We need the body that joins a servo motor's two end parts, holds its stator and sheds 34 W to air and machine. Datum: front end, z rearward; 0° is opposite the connector.

- Front part: meets z = 0, spigot 46.97 mm, 4.5 mm long, with O-ring. M3 screws at radius 27, at 60, 150, 210 and 300°, reach 6.7 mm in.
- Rear part: meets z = 71, spigot 47.97 mm, 4.5 mm long, with O-ring. M3 screws at radius 28.3, at 30, 120, 240 and 330°, reach 6 mm in.
- Stator: steel, 48.08 mm across, z = 22 to 50, fitted from the rear. It must hold 1.33 N m at 100 °C.
- M5 heads, 8.5 mm across, pass outside at radius 31.5, at 45° to the sides.
- Labels need flat sides at 0 and 180°.

Stay within 55 mm square. Yearly need: 12,000.

The outside is the same from end to end, so an extrusion in 6063-T6 gives it without draft and conducts heat well. It is sawn to 71 mm and bored.

The section is 54.5 mm wide. Its corners are cut back in channels for the M5 heads, which leaves 2.3 mm of wall round the stator. The top and bottom have three ribs each, and the outer ribs hold half of the M3 threads. The other two sides stay flat for the labels.

The 48 mm bore is 0.08 mm smaller than the stator and is shrunk on hot. At 100 °C the two metals' growth differs by 48 × 11.4e-6 × 80 = 0.04 mm, so nearly half the grip remains. A step to 47 mm at z = 22 stops the stator, and an undercut keeps the corner's radius off its edge. The threads are 8.5 mm deep, which clears the longest screw. Lead-in chamfers guide both O-rings.

The model, in build123d:

```python
"""Housing."""

import math
from functools import cache
from build123d import *

LEAD = 0.5  # lead-in chamfers
M3 = 3
M3_PITCH = 0.5
M3_CORE = M3 - M3_PITCH
FRONT_SCREW_R, FRONT_SCREW_ANGLES = 27, (60, 150, 210, 300)
BELL_SCREW_R, BELL_SCREW_ANGLES = 28.3, (30, 120, 240, 330)
FLANGE_T = 9
BODY_W, BODY_L = 54.5, 71
FLAT_HALF, CHANNEL = 17, 18
RIB_MID, VALLEY_AT, VALLEY_FLOOR, RIB_OUTER = 4, 7.75, 24.9, 11.5
FRONT_BORE = 47
STATOR_BORE = 48
UNDERCUT_D, UNDERCUT_W, BODY_THREAD, BODY_DRILL = 48.4, 0.8, 8.5, 10.5
STACK_AT = 31


def polar(r, angle):
    return r * math.cos(math.radians(angle)), r * math.sin(math.radians(angle))


def circle_of(r, angles):
    return [polar(r, a) for a in angles]


def slope(angle):
    return math.tan(math.radians(angle))


FRONT_SCREWS = circle_of(FRONT_SCREW_R, FRONT_SCREW_ANGLES)
BELL_SCREWS = circle_of(BELL_SCREW_R, BELL_SCREW_ANGLES)


def outline(corners, plane=Plane.XY):
    """A polygon of (x, y) or (x, y, radius) corners."""
    with BuildSketch(plane) as sketch:
        Polygon(*[c[:2] for c in corners], align=None)
        for x, y, radius in (c for c in corners if len(c) > 2):
            fillet(sketch.vertices().sort_by_distance((x, y, 0))[0], radius)
    return sketch.sketch


def section(points):
    """Half a section of (diameter, z) or (diameter, z, radius) corners, to revolve about z."""
    return outline([(d / 2, *rest) for d, *rest in points], Plane.XZ)


def band(inside, outside, z0, z1):
    return section([(inside, z0), (outside, z0), (outside, z1), (inside, z1)])


def mirrored(corners):
    """Corners on one side of x, and their images on the other."""
    return corners + [(x, -y, *rest) for x, y, *rest in reversed(corners) if y]


@cache
def tapped_hole(thread, drill):
    """An M3 hole from z = 0 downward, with a broken mouth and the drill's point."""
    with BuildPart() as hole:
        revolve(section([(0, 0), (M3 + 0.4, 0), (M3, -0.2), (M3, -thread), (M3_CORE, -thread), (M3_CORE, -drill),
                         (0, -drill - M3_CORE / 2 * slope(20))]), Axis.Z)
    return hole.part


def facing_front(z):
    return Location((0, 0, z), (180, 0, 0))


def body_corners(grow=0):
    half = BODY_W / 2 + grow
    quarter = [(half, FLAT_HALF + grow, 1.5), (CHANNEL + grow, CHANNEL + grow, 3), (FLAT_HALF + grow, half, 1.5),
               (RIB_OUTER, half, 1.5), (VALLEY_AT, VALLEY_FLOOR + grow, 3), (RIB_MID, half, 1.5)]
    return mirrored(quarter + [(-x, y, r) for x, y, r in reversed(quarter)])


STATOR_SHOULDER = STACK_AT - FLANGE_T
HOUSING_BORE = [(STATOR_BORE + 2 * LEAD, BODY_L), (STATOR_BORE, BODY_L - 1), (STATOR_BORE, STATOR_SHOULDER), (FRONT_BORE, STATOR_SHOULDER), (FRONT_BORE, 1), (FRONT_BORE + 2 * LEAD, 0)]

with BuildPart() as housing:
    extrude(outline(body_corners()), BODY_L, dir=(0, 0, 1))
    revolve(section([(0, BODY_L), *HOUSING_BORE, (0, 0)]), Axis.Z, mode=Mode.SUBTRACT)
    revolve(band(FRONT_BORE, UNDERCUT_D, STATOR_SHOULDER, STATOR_SHOULDER + UNDERCUT_W), Axis.Z, mode=Mode.SUBTRACT)
    with Locations(FRONT_SCREWS), Locations(facing_front(0)):
        add(tapped_hole(BODY_THREAD, BODY_DRILL), mode=Mode.SUBTRACT)
    with Locations(BELL_SCREWS), Locations((0, 0, BODY_L)):
        add(tapped_hole(BODY_THREAD, BODY_DRILL), mode=Mode.SUBTRACT)

result = housing.part
```
